- The bow of a small running robot: it must slide over the floor and ride up the edges of steps.
- Datum: rear end of the robot's spine x = 0, centreline y = 0, spine underside z = 0. The spine ends at x = 188.
- It hangs under the spine by M2 screws at (139.4, ±4.7) and (183.5, 0).
- Four screw heads, 4 mm across and 1.6 mm high, stick down at x = 165.5 and 184.5, y = ±18. They must stay reachable.
- Front legs sweep a 27 mm radius round x = 175, z = 9.6, between |y| = 37 and 45. The middle legs sweep forward to x = 121.
- The floor can come up to z = -2.4.
- Bracing strips are glued inside: one 20 mm wide with its foot at x = 189 to 197, and two 10 mm wide at x = 138.5 with feet at |y| = 12 to 22.
- Room: 170 mm wide, forward to x = 280. Five a year.

A sliding surface should be smooth and light, and five a year justify a plug but no mould. I vacuum-form 2 mm polystyrene, which ends up about 1.7 mm thick. That leaves 0.7 mm over the ground at worst while the body is level, and is enough to sink every screw head.

The form is elliptical in plan: a flat floor, a dish that rises to 40 degrees across the body and 35 at the nose, then a steep rim that stiffens the edge. The rim's 12 degree draft lets the part leave the plug. It is 152 mm wide and ends at x = 250.

A window on each side, from x = 144 to 225, clears the front legs by at least 4 mm in plan. Behind the windows a 12 mm band ties the sides together. Holes of 4.8 mm fit round the four screw heads, locate the bow and let a driver in. The three fixing holes are countersunk from below. Seats 0.4 mm deep place the braces for gluing.

The model, in build123d:

```python
"""Shell. Its floor's underside lies on z = 0, with the robot's X and Y."""

from math import radians, tan
from build123d import *

LENGTH = 250
REAR_X, HIP_PITCH = 13, 81
MID_X, FRONT_X = REAR_X + HIP_PITCH, REAR_X + 2 * HIP_PITCH
END_Y, MID_Y = 28, 40
STATIONS = [("rear", REAR_X, END_Y, 104, 52), ("middle", MID_X, MID_Y, 150, 14), ("front", FRONT_X, END_Y, 170, 65)]
HIPS = [(f"{name} {hand}", x, side, y, angle) for name, x, y, *angles in STATIONS for hand, side, angle in zip(("right", "left"), (-1, 1), angles)]
SCREW_HOLE_D = 2.4
SUNK_D = 4.5
SCREWS_APART, SCREW_BACK = 19, 10  # the screws whose heads stick down: their spacing along X, and how far inboard of END_Y they stand
ARM_W = 26
CHASSIS_L = FRONT_X + ARM_W / 2
ROW_PITCH = 4.2
ROWS_APART = 9.4
ROW_STARTS = (25, 131)
SHELL_X, SHELL_REAR = 160, 132  # its widest place and its open end
SHELL_H = 22
SHELL_T = 1.7  # what forming leaves of 2 mm sheet; all screw heads lie within it
FLOOR_R, DISH_R, DISH_ANGLE, KNUCKLE_R, RIM_DRAFT = 37, 56, 40, 4, 12
WINDOW_REAR, WINDOW_FRONT, WINDOW_INNER, WINDOW_R = 144, 225, 25, 4
WINDOW_OUTER = ((WINDOW_REAR, 69), (190, 66), (WINDOW_FRONT, 45))
SHELL_SCREW_XS = ROW_STARTS[1] + 2 * ROW_PITCH, CHASSIS_L - 4.5  # a pair in the spine's two rows of holes and one ahead
HEAD_HOLE_D = 4.8  # the four screw heads that stick down locate the shell
HEEL_R = 3
SEAT_DEPTH, SEAT_PLAY, SEAT_PAST = 0.4, 0.2, 5.5  # each foot is glued in a seat in the floor, which runs on under its bend
KEEL_W = 20
KEEL_FOOT = 8
KEEL_X = CHASSIS_L + 1 + KEEL_FOOT  # where it leaves the floor
STRUT_W = 10
STRUT_FOOT = 10
STRUT_X, STRUT_Y = 138.5, 22
PAD_HOLES = [(x, side * (y - SCREW_BACK)) for _, x, side, y, _ in HIPS]
BRACKET_HOLES = [(x + way * SCREWS_APART / 2, y) for x, y in PAD_HOLES for way in (-1, 1)]
HEAD_HOLES = [(x, y) for x, y in BRACKET_HOLES if x > SHELL_REAR]
NOSE_HOLE = (SHELL_SCREW_XS[1], 0)
SHELL_HOLES = [*((SHELL_SCREW_XS[0], side * ROWS_APART / 2) for side in (-1, 1)), NOSE_HOLE]


def shell_section(inset, height):
    """Half of the shell's cross-section, inset from its outside."""
    with BuildSketch(Plane.XZ) as section:
        with BuildLine():
            floor = Line((0, inset), (FLOOR_R, inset))
            dish = JernArc(floor @ 1, floor % 1, DISH_R - inset, DISH_ANGLE)
            knuckle = JernArc(dish @ 1, dish % 1, KNUCKLE_R - inset, 90 - RIM_DRAFT - DISH_ANGLE)
            foot = knuckle @ 1
            Polyline(foot, (foot.X + (height - foot.Y) * tan(radians(RIM_DRAFT)), height), (0, height), floor @ 0)
        make_face()
    return section.sketch


SHELL_HALF_W = shell_section(0, SHELL_H).bounding_box().max.X
SHELL_STRETCH = (LENGTH - SHELL_X) / SHELL_HALF_W


def bow(inset, height):
    """The whole elliptical body, of which the shell is the front part; its floor's underside lies on z = 0."""
    with BuildPart() as body:
        revolve(shell_section(inset, height), axis=Axis.Z)
    return body.part.rotate(Axis.Z, 180).transform_geometry(Matrix([[SHELL_STRETCH, 0, 0, SHELL_X], [0, 1, 0, 0], [0, 0, 1, 0]]))


def shell_windows():
    with BuildSketch() as windows:
        with BuildLine():
            ThreePointArc(*WINDOW_OUTER)
            Polyline(WINDOW_OUTER[0], (WINDOW_REAR, WINDOW_INNER), (WINDOW_FRONT, WINDOW_INNER), WINDOW_OUTER[-1])
        make_face()
        fillet(windows.vertices(), WINDOW_R)
        mirror(about=Plane.XZ)
    return windows.sketch


KEEL = Location((KEEL_X, 0, SHELL_T - SEAT_DEPTH))  # in the shell's coordinates
STRUTS = [Location((STRUT_X, side * STRUT_Y, SHELL_T - SEAT_DEPTH), (0, 0, 90 * side)) for side in (-1, 1)]


def brace_seats():
    """The floors of the three seats."""
    seats = []
    for place, foot, width in ((KEEL, KEEL_FOOT, KEEL_W), *((strut, STRUT_FOOT, STRUT_W) for strut in STRUTS)):
        with BuildSketch(Plane(place * Pos(SEAT_PAST, 0))) as seat:
            RectangleRounded(SEAT_PAST + foot + SEAT_PLAY, width + 2 * SEAT_PLAY, HEEL_R + SEAT_PLAY, align=(Align.MAX, Align.CENTER))
        seats.append(seat.sketch.face())
    return seats


with BuildPart() as shell:
    add(bow(0, SHELL_H))
    add(bow(SHELL_T, SHELL_H + 1), mode=Mode.SUBTRACT)
    split(bisect_by=Plane.YZ.offset(SHELL_REAR))
    extrude(shell_windows(), amount=SHELL_H + 1, both=True, mode=Mode.SUBTRACT)
    extrude(brace_seats(), amount=SHELL_T, mode=Mode.SUBTRACT)
    with Locations(*HEAD_HOLES):
        Cylinder(HEAD_HOLE_D / 2, 4 * SHELL_T, mode=Mode.SUBTRACT)
    with Locations(Plane.XY.reverse()), Locations(*[(x, -y) for x, y in SHELL_HOLES]):
        CounterSinkHole(SCREW_HOLE_D / 2, SUNK_D / 2, 2 * SHELL_T, counter_sink_angle=90)

result = shell.part
```
